- Upper rear panel of the high-voltage room on an ion implanter. It holds part of the X-ray lining.
- Seen from behind, from the machine's centre line: its right end is the enclosure's corner at +1620; the next header begins at -349.
- Height: the panels below end at 2224; neighbouring headers start at 2236 and have a 30 x 30 mm chamfer along the top.
- Top rail: upper face 2802.5 high, 50 to 110 mm in from the rear face, tapped M6 at -187 and +1460, 65 mm in. The roof starts 80.5 mm in.
- Middle rail: outer face 50 mm in, 2180 to 2280 high.
- Corner: the side wall's header, of like section, stops 3 mm short of the rear face.
- Lining: a 4 mm lead pan, 1955 x 498 and 47 deep, about 53 kg, bonded inside, its lower edge at 2272.
- 12 a year, indoors.

Lead weighs more here than the header itself: 53 kg against about 27 kg of steel. The header therefore hangs on the top rail by a continuous flange, not by its screws. It is 2.5 mm DC01, laser cut and folded, 1967 x 569 mm.

- **Top flange:** it runs in to 79 mm and overlaps the rail by 29 mm. The 800 N act about 41 mm outside the rail's edge; if the flange took all of that moment it would see about 16 MPa. Two M6 screws hold its top in.
- **Bottom:** a 50 mm fold and a 35 mm lip. The lip rests against the middle rail and leaves 1 mm under the lead pan.
- **Corner:** the face runs to the very end and covers the side header, 0.5 mm clear of it. Chamfer and flanges are cut back at about 45° so that they clear those of the side header.
- **Other end:** cut square, 2 mm from the next header.

CAD program (build123d, mm):

```python
"""Rear header. Seen from behind, x runs to the right from the header's middle, which lies at +636.5 from the machine's centre line;
y runs inward from the rear face, and z up from the header's lower edge, 2236 high."""

from functools import cache
from math import hypot, radians, sqrt, tan
from build123d import *

def grid(us, vs):
    return [(u, v) for u in us for v in vs]


def both(half, middle=0):
    return (middle - half, middle + half)


CLEAR = {3: 3.4, 4: 4.5, 5: 5.5, 6: 6.6, 8: 9, 10: 11, 12: 13.5, 16: 17.5, 20: 22}
HALF, LENGTH, HEIGHT = 1620, 6400, 2805
SKIN = 2.5
DEPTH = 50
LIP = 35
FOLD = 2 * SKIN  # outside radius of a bend
SEAM_Z = 2230
SEAM = 12
CHAMFER = 30
HEADER_Z = SEAM_Z + SEAM / 2
HEADER_H = HEIGHT - HEADER_Z
JOINT, HINGE_GAP = 2, 12  # half gaps at a plain seam and at a hinged one
TUBE = 60
FRAME_MID = DEPTH + TUBE / 2
HEADER_SCREW = 160
TOP_SCREW = 15
PARTITION_Y = 3005
STRIP_X = 920
STRIP_W = 130
RIGHT_SEAMS = (440, 1275, 1665, 2335, PARTITION_Y, 3600, 4130, 4865, 5600)
LEFT_SEAMS = (440, 1040, 1710, 2380, PARTITION_Y, 3943, 4678, 5413)
REAR_PANEL_W = 1077
CENTRE_HALF, WING_IN = STRIP_X - STRIP_W / 2, STRIP_X + STRIP_W / 2
PANELS = {
    "Wing panel": [("front", -HALF, -WING_IN)],
    "Console panel": [("front", WING_IN, HALF)],
    "Rear panel": [("rear", *both(REAR_PANEL_W / 2, x)) for x in (0, *both(HALF - REAR_PANEL_W / 2))],
    "Corner panel": [("right", DEPTH + 1, RIGHT_SEAMS[0] - JOINT), ("left", DEPTH + 1, LEFT_SEAMS[0] - JOINT)],
    "Filler panel": [("right", RIGHT_SEAMS[1] + HINGE_GAP, RIGHT_SEAMS[2] - HINGE_GAP)],
    "Button panel": [("right", RIGHT_SEAMS[8] + HINGE_GAP, LENGTH - DEPTH - 1)],
    "Utility panel": [("left", LEFT_SEAMS[3] + HINGE_GAP, PARTITION_Y - JOINT)],
    "Side panel": [("left", PARTITION_Y + JOINT, LEFT_SEAMS[5] - HINGE_GAP), ("left", LEFT_SEAMS[7] + HINGE_GAP, LENGTH - DEPTH - 1)],
}
HEADER_SEAMS = (0, RIGHT_SEAMS[1], RIGHT_SEAMS[3], RIGHT_SEAMS[5], RIGHT_SEAMS[7], LENGTH)
LEFT_HEADER_SEAMS = (0, 1535, 2595, 3860, LENGTH - RIGHT_SEAMS[1], LENGTH)
RIGHT_HEADERS, LEFT_HEADERS = ([(wall, max(a + 1, SKIN + 0.5), min(b - 1, LENGTH - SKIN - 0.5)) for a, b in zip(seams, seams[1:])]
                               for wall, seams in (("right", HEADER_SEAMS), ("left", LEFT_HEADER_SEAMS)))
REAR_SEAM = HALF - (RIGHT_HEADERS[0][2] - RIGHT_HEADERS[0][1])
HEADERS = {
    "Wing header": [("front", -HALF, -WING_IN)],
    "Centre header": [("front", -CENTRE_HALF, CENTRE_HALF)],
    "Tower header": [("front", WING_IN, HALF)],
    "Rear header": [("rear", -HALF, REAR_SEAM - 2)],
    "Corner header": [RIGHT_HEADERS[0], LEFT_HEADERS[4], ("rear", REAR_SEAM, HALF)],
    "Short header": [RIGHT_HEADERS[1], LEFT_HEADERS[1]],
    "Side header": RIGHT_HEADERS[2:4] + LEFT_HEADERS[2:4],
    "Lamp header": [RIGHT_HEADERS[4]],
    "Long header": [LEFT_HEADERS[0]],
}
DOORS = {
    "Service door": [("right", RIGHT_SEAMS[1], RIGHT_SEAMS[0])],
    "Power door": [("left", LEFT_SEAMS[1], LEFT_SEAMS[0])],
    "Station door": [("right", RIGHT_SEAMS[2], RIGHT_SEAMS[3]), ("right", RIGHT_SEAMS[4], RIGHT_SEAMS[3]), ("left", LEFT_SEAMS[1], LEFT_SEAMS[2]),
    ("left", LEFT_SEAMS[3], LEFT_SEAMS[2])],
    "Column door": [("right", RIGHT_SEAMS[4], RIGHT_SEAMS[5])],
    "Narrow door": [("right", RIGHT_SEAMS[6], RIGHT_SEAMS[5])],
    "Terminal door": [("right", RIGHT_SEAMS[6], RIGHT_SEAMS[7]), ("left", LEFT_SEAMS[5], LEFT_SEAMS[6]), ("left", LEFT_SEAMS[7], LEFT_SEAMS[6])],
    "Source door": [("right", RIGHT_SEAMS[8], RIGHT_SEAMS[7])],
}
DOOR_SPANS = {name: [(wall, hinge + HINGE_GAP, free - JOINT) if free > hinge else (wall, free + JOINT, hinge - HINGE_GAP) for wall, hinge, free in doors] for name,
     doors in DOORS.items()}
SPANS = {**PANELS, **HEADERS, **DOOR_SPANS}
CUT = Mode.SUBTRACT
RIGHT = (1, 0, 0)
BACK = (0, 1, 0)
UP = (0, 0, 1)
ALONG = {"x": RIGHT, "y": BACK, "z": UP}
CENTRE = [(0, 0)]


def across(axis, level):
    return {"x": Plane.YZ.offset(level), "y": Plane.XZ.offset(-level), "z": Plane.XY.offset(level)}[axis]


def outline(points):
    """A sketch through corners (u, v) or (u, v, radius)."""
    with BuildSketch() as sketch:
        Polygon(*[p[:2] for p in points], align=None)
        for radius in sorted({p[2] for p in points if len(p) > 2 and p[2]}):
            fillet([v for v in sketch.vertices() if any(p[2:] == (radius,) and hypot(v.X - p[0], v.Y - p[1]) < 1e-4 for p in points)], radius)
    return sketch.sketch


def folded(path, thick, radius=None):
    """The section of a bent sheet: path is one face, and the metal lies to its left."""
    radius = radius or thick
    ways = [(Vector(*b) - Vector(*a)).normalized() for a, b in zip(path, path[1:])]
    near, far = [], []
    for point, a, b in zip(path, ways[:1] + ways, ways + ways[-1:]):
        turn, shift = round(a.cross(b).Z, 6), (a + b) * (thick / (1 + a.dot(b)))
        near.append((*point, (radius + thick * (turn > 0)) * bool(turn)))
        far.append((point[0] - shift.Y, point[1] + shift.X, (radius + thick * (turn < 0)) * bool(turn)))
    return near + far[::-1]


def prism(points, start, end, axis="z", mode=Mode.ADD):
    extrude(across(axis, start) * outline(points), end - start, dir=ALONG[axis], mode=mode)


def block(xs, ys, zs, mode=Mode.ADD):
    with Locations((sum(xs) / 2, sum(ys) / 2, sum(zs) / 2)):
        Box(abs(xs[1] - xs[0]), abs(ys[1] - ys[0]), abs(zs[1] - zs[0]), mode=mode)


def boss(diameter, start, end, at=CENTRE, axis="z", mode=Mode.ADD, bore=0):
    with BuildSketch() as sketch:
        with Locations(*at):
            Circle(diameter / 2)
            if bore:
                Circle(bore / 2, mode=CUT)
    extrude(across(axis, start) * sketch.sketch, end - start, dir=ALONG[axis], mode=mode)


def holes(diameter, start, end, at=CENTRE, axis="z"):
    boss(diameter, start, end, at, axis, CUT)


def width_of(name):
    return SPANS[name][0][2] - SPANS[name][0][1]


def screw_spread(wide, edge, middle=0):
    """Two screws along an edge, or one in the middle of a narrow tray's."""
    return both(wide / 2 - edge, middle) if wide / 2 - edge > 45 else [middle]


def header(name, mitred=(), closed=()):
    """A header with a chamfered top edge. mitred, closed: the ends (-1, 1) that meet a corner, or are folded back."""
    half, reach = width_of(name) / 2, FRAME_MID - 1
    prism(folded([(reach, HEADER_H), (CHAMFER, HEADER_H), (0, HEADER_H - CHAMFER), (0, 0), (DEPTH, 0), (DEPTH, LIP)], SKIN), -half, half, "x")
    slope = Plane((0, 0, HEADER_H - CHAMFER), x_dir=RIGHT, z_dir=(0, -1, 1))
    foot = FOLD * tan(radians(22.5))
    top = CHAMFER * sqrt(2) - foot
    for end in mitred:
        mitre = [(half + 1, foot), (half - FOLD - 2, foot), (half - CHAMFER - 3, top), (half - CHAMFER - 3, 2 * reach), (half + 1, 2 * reach)]
        extrude(slope * outline([(end * u, v) for u, v in mitre]), reach, both=True, mode=CUT)
        prism([(end * (half - u), v) for u, v in ((0, CHAMFER + SKIN), (CHAMFER + 3, CHAMFER + SKIN), (reach + 1, reach), (0, reach))], HEADER_H - SKIN, HEADER_H,
             mode=CUT)
        prism([(end * (half - u), v) for u, v in ((0, 0), (FOLD + 1, 0), (FOLD + 1, FOLD), (DEPTH + 1, DEPTH - FOLD), (DEPTH + 1, DEPTH), (0, DEPTH))], 0, FOLD, mode=CUT)
        block((end * half, end * (half - FOLD - 2)), (0, 2 * FOLD), (HEADER_H - CHAMFER - foot, HEADER_H), CUT)
        block((end * half, end * (half - DEPTH - 1)), (DEPTH - FOLD, DEPTH), (0, LIP), CUT)
    for end in closed:
        block((end * half, end * (half - FOLD)), (0, reach), (0, HEADER_H), CUT)
        prism([(end * u, v, r) for u, v, r in folded([(half - 2 * FOLD, 0), (half, 0), (half, DEPTH)], SKIN)], FOLD, HEADER_H - CHAMFER - FOLD)
    holes(CLEAR[6], HEADER_H - SKIN, HEADER_H, grid(screw_spread(2 * half, HEADER_SCREW), [DEPTH + TOP_SCREW]))


def plain_header(name, mitred=(), closed=()):
    with BuildPart() as p:
        header(name, mitred, closed)
    return p.part


@cache
def make_rear_header():
    return plain_header("Rear header", [1])


result = make_rear_header()
```
